Above a robot's wheel we need a platform for its drive motor. The datum is the steering axis at ground level, x towards the motor, z up. The tyre reaches z = 270 and is 96 mm wide, centred on y = 0.

The motor's bracket sits at z = 284 on four M6 screws, at x = 79.6 ± 38, y = -112 and -131. To tension its chain the motor must slide in x, from 3 mm inward to 23 mm outward. It ends at y = 49, where a terminal block 14 mm wide and 54 mm high, centred on z = 335, sticks out and takes a plug.

Welded supports are an upright pipe elbow of 38 mm diameter at (0, -110), a 20 mm square post at (32, 0) that passes upward, and a strut from below at (86, -148). The chain runs at y = -175 and pulls down towards the axle with up to 1,570 N. The motor's cable needs a tie near x = 8. Mud, outdoors; four a year.

Slots, windows and a welded seat in one piece point to laser-cut sheet: 3 mm S235, bent once and painted after welding. Its underside is at 281 mm, 11 mm above the tyre.

Four slots, 6.6 mm wide with 26 mm of travel, let the motor slide to tension the chain. At the elbow the sheet forms a collar, 54 mm outside and 38.3 mm inside, so the weld can run all round and take the chain's pull from every side. A 20.3 mm square hole locates the post. The corner beside the collar is cut away.

The far edge turns up 119 mm behind the motor. This flange stiffens the sheet, and its 48 x 64 mm window clears the terminal block and plug over the whole travel. Two small slots at x = 8 leave a bridge for the cable tie. A few more holes and slots are cut in the same pass.

The part in CadQuery (millimetres):

```python
"""Left tray. x and y are from the steering axis; z = 0 is the sheet's underside, 281 mm above the ground."""

import math
import cadquery as cq

BOTH = (-1, 1)
RING_END = 62
OUTPUT_LENGTH = 40
POWER_SOCKET_X = -14
SHAFT_HEIGHT = 50
BRACKET_HOLES = [(s * 38, y) for s in BOTH for y in (-19, -38)]
TRAY_TIE_X = 8
SOCKET_D = 44
TYRE_D = 270
AXLE_Z = TYRE_D / 2
ELBOW_D = 38
NECK = 110
PILOT_PLAY = 0.3  # the holes for the elbow and the post are this much wider than they are
TRAY_TOP, TRAY_SHEET, TRAY_X = 284, 3, (-45, 160)
TRAY_LINE = [(-162, 1.5), (51.5, 1.5), (51.5, 119)]
TRAY_COLLAR = 54  # it rings the lower elbow, and is welded all round
TENSION = (-3, 23)  # travel of the motor in its slots
TRAY_WINDOW = (48, 64)  # round the motor's terminal and plug over all that travel
TRAY_HOLES, UPRIGHT_HOLE, UPRIGHT_SLOT = [(149, -115), (149, -77)], (-28, 49), (134, 84)
TRAY_SCREWS, TRAY_SLOT = [(-35, -62), (10, -152)], (-35, -32)
TRAY_POST = (20, 2, 143)  # square, wall, length; the chain strut is of the same tube
CHAIN_PITCH = 9.525
TEETH = 15
LINKS = 60
CHAIN_Y = -175
DRIVE_FACE_Y = CHAIN_Y + OUTPUT_LENGTH / 2  # the chain pulls at the middle of the shaft, with 960 N at rated torque, 1310 N when the brake sets and 1570 N at peak
CHAIN_CENTRES = (LINKS - TEETH) / 2 * CHAIN_PITCH
DRIVE_Z = TRAY_TOP + SHAFT_HEIGHT
DRIVE_X = math.sqrt(CHAIN_CENTRES ** 2 - (DRIVE_Z - AXLE_Z) ** 2)

front = TRAY_LINE[0][0]
back = TRAY_LINE[1][0] + TRAY_SHEET / 2
top = TRAY_LINE[2][1]
bend = 2 * TRAY_SHEET  # outer radius; the inner one is the sheet's thickness
motor_x = DRIVE_X + sum(TENSION) / 2
motor_y = DRIVE_FACE_Y + RING_END

# sheet bent at a right angle
tray = (
    cq.Workplane("YZ", origin=(TRAY_X[0], 0, 0))
    .moveTo(front, 0)
    .lineTo(back - bend, 0)
    .tangentArcPoint((back, bend), relative=False)
    .lineTo(back, top)
    .lineTo(back - TRAY_SHEET, top)
    .lineTo(back - TRAY_SHEET, bend)
    .tangentArcPoint((back - bend, TRAY_SHEET), relative=False)
    .lineTo(front, TRAY_SHEET)
    .close()
    .extrude(TRAY_X[1] - TRAY_X[0])
)

# corner cut away, and the collar round the elbow
corner = cq.Workplane("XY").box(-TRAY_X[0], ELBOW_D - NECK - front, TRAY_SHEET, centered=False)
collar = cq.Workplane("XY", origin=(0, -NECK, 0)).circle(TRAY_COLLAR / 2).extrude(TRAY_SHEET)
elbow = cq.Workplane("XY", origin=(0, -NECK, 0)).circle((ELBOW_D + PILOT_PLAY) / 2).extrude(TRAY_SHEET)
tray = (
    tray.cut(corner.translate((TRAY_X[0], front, 0)))
    .union(collar)
    .cut(elbow)
    .edges("|Z")
    .edges(cq.selectors.BoxSelector((-0.1, front + 1, -1), (0.1, 0, TRAY_SHEET + 1)))
    .fillet(4)
)

# holes in the floor
floor_holes = (
    cq.Workplane("XY")
    .pushPoints([(motor_x + x, motor_y + y) for x, y in BRACKET_HOLES])
    .slot2D(TENSION[1] - TENSION[0] + 6.6, 6.6)
    .pushPoints(TRAY_HOLES + TRAY_SCREWS)
    .circle(3.3)
    .pushPoints([TRAY_SLOT])
    .slot2D(26, 4, 90)
    .extrude(TRAY_SHEET)
)
post_hole = (
    cq.Workplane("XY", origin=((SOCKET_D + TRAY_POST[0]) / 2, 0, 0))
    .rect(TRAY_POST[0] + PILOT_PLAY, TRAY_POST[0] + PILOT_PLAY)
    .extrude(TRAY_SHEET)
    .edges("|Z")
    .fillet(2 * TRAY_POST[1])
)
tray = tray.cut(floor_holes).cut(post_hole)

# window for the motor's plug, and a bridge for the cable tie that goes on once the chain is set
window = (
    cq.Workplane("XZ", origin=(motor_x, 0, TRAY_SHEET + SHAFT_HEIGHT))
    .rect(*TRAY_WINDOW)
    .extrude(-back - TRAY_SHEET)
    .edges("|Y")
    .fillet(4)
)
tie_z = TRAY_SHEET + SHAFT_HEIGHT - POWER_SOCKET_X
upright_holes = (
    cq.Workplane("XZ")
    .pushPoints([(TRAY_TIE_X, tie_z + s * 11 / 2) for s in BOTH])
    .slot2D(8, 3.5)
    .pushPoints([UPRIGHT_SLOT])
    .slot2D(26, 4)
    .pushPoints([UPRIGHT_HOLE])
    .circle(3.3)
    .extrude(-back - TRAY_SHEET)
)

result = tray.cut(window).cut(upright_holes)
```
